- Offsets part of a robot tool's overhang; the tool's tail points to +x.
- Datum: coupling axis, top of the tool plate.
- Fixed to the coupling's foot: Ø63 with a flat at x = -29. In the flat are two M5 threads, y = ±8, 5.5 up, 7.8 deep.
- The tool plate, 63 wide and 8 thick, ends at x = -31.
- Room: back to x = -55, 70 wide, from 10 below the datum to 13 above. Two things stand in it:
- The coupling's rim overhangs the foot from 12 above the datum, back to x = -31.5.
- Blanking plugs stand out from the foot's sides at y = ±29; they reach back to x = -12.
- While the tool is being parked, a Ø5.5 screw head travels forward over it along y = 0, as far as x = -38 at its centre. Its lowest point is 11 above the datum.
- Wanted: at least 0.15 kg, centred 33 mm or more behind the axis.
- Vibration from a 10,000 rpm sander; dust. 300 a year.

Mass in little room means steel. 303 stainless mills freely and needs no coating. The block holds about 22 cm³, which is 0.17 kg; aluminium would give 0.06 kg.

It is 63 mm wide like the plate, reaches back to x = -48, and stands 11.5 mm above the datum. Behind the plate a heel drops to 8.5 mm below, where mass has the longest lever. The centre of mass lies about 37 mm behind the axis.

Only the flat at x = -29 touches. There is 0.5 mm of air round the foot, under the rim and behind the plate, and 0.3 mm over it, so the screws pull the block onto one face.

A pocket 27 mm wide sinks the two M5×16 heads and leaves 10.5 mm under them, so 5.5 mm of each screw enters the thread. The pocket is open on top and lets the passing screw head through. In front of it a notch 5 mm deep carries on and clears that head by 3 mm.

The model, in CadQuery:

```python
"""Counterweight."""

import math

import cadquery as cq

SIDES = (1, -1)
CLEAR = {3: 3.4, 5: 5.5, 6: 6.6}  # clearance holes
FOOT_D = 63
FOOT_FLATS = 58
PORT_PITCH, PORT_Z = 16, 5.5  # M5, a pair in each flat of the foot
PLATE_BACK = -31
WEIGHT_W, WEIGHT_H, WEIGHT_TOP, WEIGHT_BACK, WEIGHT_CORNER = 63, 20, 11.5, -48, 6
WEIGHT_GAP, WEIGHT_LIFT, HORN_R = 0.5, 0.3, 1.5  # clear of the coupling's foot and of the plate
HEEL_R, WEIGHT_EDGE = 2, 0.3
WEIGHT_WEB, POCKET_W, POCKET_R = 10.5, 27, 5
NOTCH_R, NOTCH_H = 6.5, 5  # lets through the screw head that passes over in parking

HEEL_X = PLATE_BACK - WEIGHT_GAP
WEIGHT_BOTTOM = WEIGHT_TOP - WEIGHT_H
POCKET_X = -FOOT_FLATS / 2 - WEIGHT_WEB


def weight_outline(plane):
    half = WEIGHT_W / 2
    flat_x = -FOOT_FLATS / 2
    bore_r = FOOT_D / 2 + WEIGHT_GAP
    # centres of the corner arcs, and where they touch the bore
    horn_y = half - HORN_R
    horn_x = -math.sqrt((bore_r + HORN_R) ** 2 - horn_y**2)
    horn_scale = bore_r / (bore_r + HORN_R)
    tip_x, tip_y = horn_x * horn_scale, horn_y * horn_scale
    root_x = flat_x + WEIGHT_CORNER
    root_y = math.sqrt((bore_r - WEIGHT_CORNER) ** 2 - root_x**2)
    root_scale = bore_r / (bore_r - WEIGHT_CORNER)
    bore_x, bore_y = root_x * root_scale, root_y * root_scale
    return (
        plane.moveTo(flat_x, -root_y)
        .lineTo(flat_x, root_y)
        .tangentArcPoint((bore_x, bore_y), relative=False)
        .tangentArcPoint((tip_x, tip_y), relative=False)
        .tangentArcPoint((horn_x, half), relative=False)
        .lineTo(WEIGHT_BACK + WEIGHT_CORNER, half)
        .tangentArcPoint((WEIGHT_BACK, half - WEIGHT_CORNER), relative=False)
        .lineTo(WEIGHT_BACK, -half + WEIGHT_CORNER)
        .tangentArcPoint((WEIGHT_BACK + WEIGHT_CORNER, -half), relative=False)
        .lineTo(horn_x, -half)
        .tangentArcPoint((tip_x, -tip_y), relative=False)
        .tangentArcPoint((bore_x, -bore_y), relative=False)
        .tangentArcPoint((flat_x, -root_y), relative=False)
        .close()
    )


# What hangs down behind the plate.
heel = (
    cq.Workplane("XY", origin=(0, 0, WEIGHT_BOTTOM))
    .center((WEIGHT_BACK + HEEL_X) / 2, 0)
    .rect(HEEL_X - WEIGHT_BACK, WEIGHT_W)
    .extrude(WEIGHT_LIFT - WEIGHT_BOTTOM)
    .edges("|Z and <X")
    .fillet(WEIGHT_CORNER)
    .edges("|Z and >X")
    .fillet(HEEL_R)
)

weight = (
    weight_outline(cq.Workplane("XY", origin=(0, 0, WEIGHT_LIFT)))
    .extrude(WEIGHT_TOP - WEIGHT_LIFT)
    .union(heel)
    .edges(">Z or <Z")
    .chamfer(WEIGHT_EDGE)
)

# pocket for the screw heads
pocket = (
    cq.Workplane("YZ", origin=(POCKET_X, 0, 0))
    .center(0, PORT_Z - POCKET_R + WEIGHT_H / 2)
    .rect(POCKET_W, WEIGHT_H)
    .extrude(-WEIGHT_W)
    .edges("|X")
    .fillet(POCKET_R)
)
notch = (
    cq.Workplane("YZ", origin=(POCKET_X, 0, 0))
    .center(0, WEIGHT_TOP - NOTCH_H + NOTCH_R)
    .circle(NOTCH_R)
    .extrude(WEIGHT_W)
)
screws = (
    cq.Workplane("YZ", origin=(POCKET_X, 0, 0))
    .pushPoints([(side * PORT_PITCH / 2, PORT_Z) for side in SIDES])
    .circle(CLEAR[5] / 2)
    .extrude(WEIGHT_W)
)

result = weight.cut(pocket).cut(notch).cut(screws)
```
